A camping table's leg ends in an open aluminium tube, 22 mm outside and 20 mm inside, and needs a foot. It stands on grass, gravel or a living-room floor, and takes 250 N straight down. With the leg pushed right in, the foot meets a collar about 28 mm wide and is the only thing left to hold, so the user twists the tube by it with 2 N·m to lock the height.

It must stay on when pulled out of mud. Sunlight and wet are constant. We need 80,000 a year.

Grip comes first: the user has only this piece to turn when the leg is short. It stands 10 mm high with a rim 25.5 mm across, cut by ten flutes 1 mm deep for the fingers. Polypropylene, stabilised against sunlight, will not scratch a floor.

An 18 mm shank is pressed 0.06 mm tight into the tube. Moulded pockets take one small and two 6 mm dimples punched into the tube wall, which stop the foot turning or pulling off. The tube's end rests on the shoulder, so the 250 N does not load the dimples.

Shank and sole are both hollow, with walls and crossed ribs of 2 to 3 mm, so the thick part does not sink as it cools. The sole's edge is rounded by 0.8 mm. The mould parts above the fluted rim, and two side jaws form the shank and its pockets.

CAD program (OpenSCAD, mm):

```openscad
// Foot.

$fn = 96;

DRAFT = 0.5;
WALL = 2.3;
FLOOR_T = 3;
LOWER_D = 22;
LOWER_WALL = 1;
SHANK_L = 18;
SHANK_GRIP = 0.06;
LEAD_IN = 0.8;
LOWER_BORE = LOWER_D - 2 * LOWER_WALL;
FOOT_D = 25;
FOOT_H = 10;
RIM_D = 25.5;
RIM_H = 5.5;
SOLE_R = 0.8;
FOOT_SEAM = 0.4;
FLUTES = 10;
FLUTE_D = 4;
FLUTE_DEPTH = 1;
DIMPLE = [2.5, 0.5];
DIMPLE_AT = 9;
STAKE = [6, 0.75];
STAKE_ROW = [6, 13];

top = FOOT_H + SHANK_L;
shank_r = (LOWER_BORE + SHANK_GRIP) / 2;
eps = 0.01;

// What the mould's draft takes off a radius over this height.
function drafted(height) = height * tan(DRAFT);

// The dishes that a ball-nosed punch leaves in a round face.
module dimples(face_d, size, heights, turn) {
    width = size[0];
    depth = size[1];
    ball_r = (width^2 / 4 + depth^2) / (2 * depth);
    rotate(turn)
        for (z = heights)
            translate([face_d / 2 - depth + ball_r, 0, z])
                sphere(r = ball_r);
}

module rim() {
    lean = atan((RIM_D - FOOT_D) / 2 / RIM_H);
    sole_x = FOOT_D / 2 - SOLE_R * (1 - sin(lean)) / cos(lean);
    steps = 16;
    rotate_extrude()
        polygon(concat(
            [[0, 0]],
            [for (i = [0 : steps])
                let (a = -90 + i * (90 - lean) / steps)
                [sole_x + SOLE_R * cos(a), SOLE_R + SOLE_R * sin(a)]],
            [[RIM_D / 2, RIM_H], [0, RIM_H]]
        ));
}

module flutes() {
    for (i = [0 : FLUTES - 1])
        rotate(180 / FLUTES + i * 360 / FLUTES)
            translate([(RIM_D + FLUTE_D) / 2 - FLUTE_DEPTH, 0, -eps])
                cylinder(h = RIM_H + 2 * eps, r1 = (FLUTE_D + RIM_D - FOOT_D) / 2, r2 = FLUTE_D / 2);
}

module shank() {
    rotate_extrude()
        polygon([
            [0, RIM_H],
            [FOOT_D / 2 - FOOT_SEAM, RIM_H],
            [FOOT_D / 2, RIM_H + 2 * FOOT_SEAM],
            [FOOT_D / 2 - drafted(FOOT_H), FOOT_H],
            [shank_r, FOOT_H],
            [shank_r - drafted(SHANK_L - LEAD_IN), top - LEAD_IN],
            [shank_r - drafted(SHANK_L) - LEAD_IN, top],
            [0, top]
        ]);
}

module bore() {
    translate([0, 0, FOOT_H])
        cylinder(h = SHANK_L + eps, r1 = shank_r - WALL - drafted(SHANK_L), r2 = shank_r - WALL);
}

// ribbed sole
module pockets() {
    pocket_h = FOOT_H - WALL;
    pocket_r = FOOT_D / 2 - FLOOR_T;
    difference() {
        translate([0, 0, -eps])
            cylinder(h = pocket_h + eps, r1 = pocket_r, r2 = pocket_r - drafted(pocket_h));
        for (turn = [0, 90])
            rotate([90, 0, turn])
                linear_extrude(FOOT_D, center = true)
                    polygon([
                        [-WALL / 2 - drafted(-1), -1],
                        [WALL / 2 + drafted(-1), -1],
                        [WALL / 2 + drafted(FOOT_H), FOOT_H],
                        [-WALL / 2 - drafted(FOOT_H), FOOT_H]
                    ]);
    }
}

difference() {
    union() {
        difference() {
            rim();
            flutes();
        }
        shank();
    }
    bore();
    pockets();
    dimples(LOWER_BORE, DIMPLE, [FOOT_H + DIMPLE_AT], 0);
    dimples(LOWER_BORE, STAKE, [for (at = STAKE_ROW) FOOT_H + at], 180);
}
```
